- Holds the inner ring of a thin crossed roller bearing on the hollow spindle that turns a welding torch.
- Datum: outer face of that ring; heights away from it.
- Ring: 60 mm bore, 67 mm across its face. The bearing's outer ring begins just beyond and doesn't turn with it.
- Spindle thread: M58 × 1, from 1 to 5 mm.
- Housing: 68 mm bore round the nut; a seal begins at 5.5 mm.
- A knocked torch pushes up to 540 N along the axis, through the nut.
- Turns both ways at up to 520°/s, in grease, and must not work loose.
- Required: 400 a year.

There is 5.5 mm of height and little radial room, so a standard nut with outside slots won't do. This one is a plain C45 ring, 66.5 mm across and 5 mm high. It stays inside the inner ring's 67 mm face and 0.75 mm clear of the housing.

Four turns of thread engage. A 540 N push asks only about 540 / (π × 58 × 4 × 0.5) = 1.5 MPa in shear, so the room sets the height, not strength.

The clamping face must run true to the thread. Both are turned in one chucking before parting off. Four radial holes, 2.5 mm across and 2.2 mm deep, take a pin spanner without adding height. Threadlocker holds the nut against reversals. The ring is blackened.

The model, in build123d:

```python
"""J6 ring nut."""

import math
from typing import NamedTuple
from build123d import *

def polar(r, angle):
    return r * math.cos(math.radians(angle)), r * math.sin(math.radians(angle))


def outline(corners):
    """A face from corners (u, v) or (u, v, radius)."""
    corners = [c for k, c in enumerate(corners) if math.dist(c[:2], corners[k - 1][:2]) > 1e-6]
    points, ends, edges = [Vector(*c[:2]) for c in corners], [], []
    for k, (p, corner) in enumerate(zip(points, corners)):
        r = corner[2] if len(corner) > 2 else 0
        a, b = (points[k - 1] - p).normalized(), (points[(k + 1) % len(points)] - p).normalized()
        half = math.acos(max(-1, min(1, a.dot(b)))) / 2
        ends.append([p + a * (r / math.tan(half)), p + (a + b).normalized() * (r / math.sin(half) - r), p + b * (r / math.tan(half))] if r else [p])
    for here, following in zip(ends, ends[1:] + ends[:1]):
        if len(here) == 3:
            edges.append(Edge.make_three_point_arc(*here))
        if (following[0] - here[-1]).length > 1e-6:
            edges.append(Edge.make_line(here[-1], following[0]))
    face = Face(Wire(edges))
    return face if face.normal_at().Z > 0 else -face


def spun(profile, at=Plane.XY, arc=360):
    """A body of revolution about the z of that plane, from corners (r, z) or (r, z, radius)."""
    return Solid.revolve(at * (Plane.XZ * outline(profile)), arc, Axis(at.origin, at.z_dir))


def chamfered(*corners):
    """A turned section from corners (r, z) or (r, z, chamfer)."""
    points = []
    for k, (r, z, *size) in enumerate(corners):
        towards = [Vector(*corners[i % len(corners)][:2]) - Vector(r, z) for i in (k - 1, k + 1)]
        points += [(r + t.normalized().X * size[0], z + t.normalized().Y * size[0]) for t in towards] if size else [(r, z)]
    return points


def prism(at, corners, height, draft=0, edge=0):
    """An outline drawn up from a plane, with draft and a rounded far edge."""
    with BuildPart() as block:
        extrude(at * outline(corners), height, taper=draft)
        if edge:
            fillet(block.faces().sort_by(Axis(at.origin, at.z_dir))[-1].edges(), edge)
    return block.part


def rod(at, d, low, high):
    return Solid.make_cylinder(d / 2, high - low, at.offset(low))


CORE = {3: 2.5, 4: 3.3, 5: 4.2, 6: 5, 8: 6.8, 10: 8.5, 12: 10.2, 16: 14}
CENTRE = [(0, 0)]


class Cut(NamedTuple):
    """A machined feature. The tool comes along the plane's z, from rise above the plane to depth below it."""
    kind: str
    name: str
    at: Plane
    spots: list = CENTRE  # hole centres, or the corners of a pocket
    d: float = 0
    depth: float = 0
    rise: float = 0
    lead: float = 0  # lead-in chamfer; a seat that has one is an H7 fit
    thread: float = 0  # length of full thread
    point: float = 0.36  # height of the drill's point over its radius: 140 degrees on the mill; 0.6 is the jig's 118
    spare: float = 1  # drilled beyond the reamer


def drilled(name, at, spots, d, depth, rise=0):
    return Cut("drill", name, at, spots, d, depth, rise)


def in_jig(*cuts):
    return [cut._replace(point=0.6, spare=0.5) for cut in cuts]


def swept(cut):
    """The solids that a feature takes away."""
    r, top = cut.d / 2, cut.rise + 0.01 * (cut.depth > 0)
    if cut.kind == "face":
        return [rod(cut.at, 2600, 0, 60)]
    if cut.kind == "pocket":
        return [prism(cut.at.offset(-cut.depth), cut.spots, cut.depth + top)]
    if cut.kind == "tap":
        core = CORE[cut.d] / 2
        side = [(0, -cut.depth - 0.36 * core), (core, -cut.depth), (core, -cut.thread), (r, -cut.thread), (r, top)]
    elif cut.kind == "ream":
        side = [(0, -cut.depth - cut.spare - cut.point * r), (r - 0.1, -cut.depth - cut.spare), (r - 0.1, -cut.depth), (r, -cut.depth), (r, top)]
    elif cut.lead:
        side = [(0, -cut.depth), (r, -cut.depth), (r, -cut.lead), (r + cut.lead + top, top)]
    else:
        side = [(0, -cut.depth - cut.point * r * (cut.kind == "drill")), (r, -cut.depth), (r, top)]
    tool = spun([*side, (0, top)])
    return [Location(cut.at) * Pos(u, v) * tool for u, v in cut.spots]


def machine(cuts):
    """Takes the features off the part that is being built."""
    for cut in cuts:
        add(swept(cut), mode=Mode.SUBTRACT, clean=False)


RING_NUT_D = 66.5
RING_NUT_HIGH = 5
RING_NUT_THREAD = 58
RING_NUT = chamfered((RING_NUT_THREAD / 2, 0), (RING_NUT_D / 2, 0, 0.3), (RING_NUT_D / 2, RING_NUT_HIGH), (RING_NUT_THREAD / 2, RING_NUT_HIGH))
RING_NUT_JIG = in_jig(*(drilled("spanner holes", Plane((*polar(RING_NUT_D / 2, a), RING_NUT_HIGH / 2), z_dir=(*polar(1, a), 0)), CENTRE, 2.5, 2.2) for a in range(0, 360, 90)))
section = RING_NUT
cuts = RING_NUT_JIG

with BuildPart() as part:
    add(spun(section))
    machine(cuts)

result = part.part
```
